Cover of a sprung ball joint on a titanium plate, used at 4 K in vacuum. It holds down the leaf spring that keeps the ball seated, and limits the swing. Datum: plate face, on the joint's axis; the ball's centre is 1 mm below.

- Fixing: two M2 screws from below, 12.4 mm apart, reaching 3 mm above the plate
- Leaf: 0.4 mm thick, with a 7.4 mm wide strip 11.6 mm long across the screw line, and a middle of 8.7 × 9.3 mm. Hold its ends down with their top at 1.2 mm, on lines 10 mm apart
- The leaf's middle bows up 0.17 mm over a Ø6 pressure ring, which sits on the ball; stop both after 0.08 mm more
- Stud: Ø2 neck, widening from 1.1 mm to Ø3 at 3.4 mm; a Ø6 strut end starts at 3.6 mm. Swing 9° freely, stop near 15°
- Strut pull: 13 N
- Neighbours limit the reach to 7.9, 7.3 and 6.7 mm at 22°, 42° and 65° from the screw line
- 720 a year, non-magnetic

Three heights inside this cover do the work, so I mill it from titanium bar in two set-ups, with the pocket heights cut from the seating face.

- **1.2 mm:** two ridges, 0.4 mm wide and 10 mm apart, press on the leaf's ends.
- **1.45 mm:** the roof of the 9 × 9.6 mm pocket. The bowed leaf's top is at 1.2 + 0.17 = 1.37 mm, so the roof stops it after 0.08 mm.
- **3.5 mm:** overall height, enough for the screws' 3 mm of thread.

The windows through both long sides let the leaf's strip run out under the ridges.

The stud passes a Ø4.8 throat, whose upper edge meets the widening neck at about 15°. A Ø8.6 mouth, 1 mm deep, makes room for the swinging strut end.

The outline is an oval, 15.7 × 11.6 mm: long enough to wrap the screws, narrow where the neighbour is closest.

CAD program (FreeCAD, mm):

```python
"""Joint housing."""

import math

import FreeCAD as App
import Part
from FreeCAD import Vector

JOINT_W, JOINT_H, JOINT_SIDE_R, JOINT_END_R, JOINT_EDGE, JOINT_PITCH = 11.6, 3.5, 9.5, 4.5, 0.3, 12.4
MOUTH_D, MOUTH_DEPTH, THROAT_D = 8.6, 1, 4.8
WINDOW_W, WINDOW_H, RIDGE_H, RIDGE_W = 8, 1.8, 1.2, 0.4
CAGE, CAGE_CORNER = (9, 9.6), 1.4
LEAF_SET, LEAF_LIFT = 0.17, 0.08  # each pressure ring is lapped until its leaf has this set
CAGE_H = RIDGE_H + LEAF_SET + LEAF_LIFT


def oval():
    """Outline of a joint housing: four tangent arcs."""
    side_y = JOINT_SIDE_R - JOINT_W / 2
    reach = JOINT_SIDE_R - JOINT_END_R
    end_x = math.sqrt(reach**2 - side_y**2)
    # where the side and end arcs meet
    x = end_x * JOINT_SIDE_R / reach
    y = side_y * JOINT_END_R / reach
    tip = end_x + JOINT_END_R
    arcs = [
        Part.Arc(Vector(x, -y, 0), Vector(tip, 0, 0), Vector(x, y, 0)),
        Part.Arc(Vector(x, y, 0), Vector(0, JOINT_W / 2, 0), Vector(-x, y, 0)),
        Part.Arc(Vector(-x, y, 0), Vector(-tip, 0, 0), Vector(-x, -y, 0)),
        Part.Arc(Vector(-x, -y, 0), Vector(0, -JOINT_W / 2, 0), Vector(x, -y, 0)),
    ]
    return Part.Face(Part.Wire([arc.toShape() for arc in arcs]))


housing = oval().extrude(Vector(0, 0, JOINT_H))
top_edges = [e for e in housing.Edges if e.CenterOfMass.z > JOINT_H - 0.01]
housing = housing.makeChamfer(JOINT_EDGE, top_edges)

window = Part.makeBox(WINDOW_W, 2 * JOINT_W, RIDGE_H, Vector(-WINDOW_W / 2, -JOINT_W, 0))
housing = housing.cut(window)

# its roof stops leaf and ring when the strut is pulled
cage = Part.makeBox(CAGE[0], CAGE[1], CAGE_H, Vector(-CAGE[0] / 2, -CAGE[1] / 2, 0))
cage = cage.makeFillet(CAGE_CORNER, [e for e in cage.Edges if e.BoundBox.ZLength > CAGE_H / 2])
housing = housing.cut(cage)

# leaves the two ridges that bend the leaf
ridge_y = CAGE[1] / 2 + RIDGE_W
for y in (ridge_y, -ridge_y - JOINT_W):
    housing = housing.cut(Part.makeBox(JOINT_W, JOINT_W, WINDOW_H, Vector(-JOINT_W / 2, y, 0)))

housing = housing.cut(Part.makeCylinder(THROAT_D / 2, JOINT_H))
housing = housing.cut(Part.makeCylinder(MOUTH_D / 2, MOUTH_DEPTH, Vector(0, 0, JOINT_H - MOUTH_DEPTH)))
for x in (-JOINT_PITCH / 2, JOINT_PITCH / 2):
    housing = housing.cut(Part.makeCylinder(2 / 2, JOINT_H, Vector(x, 0, 0)))

result = housing.removeSplitter()
Part.show(result)
```
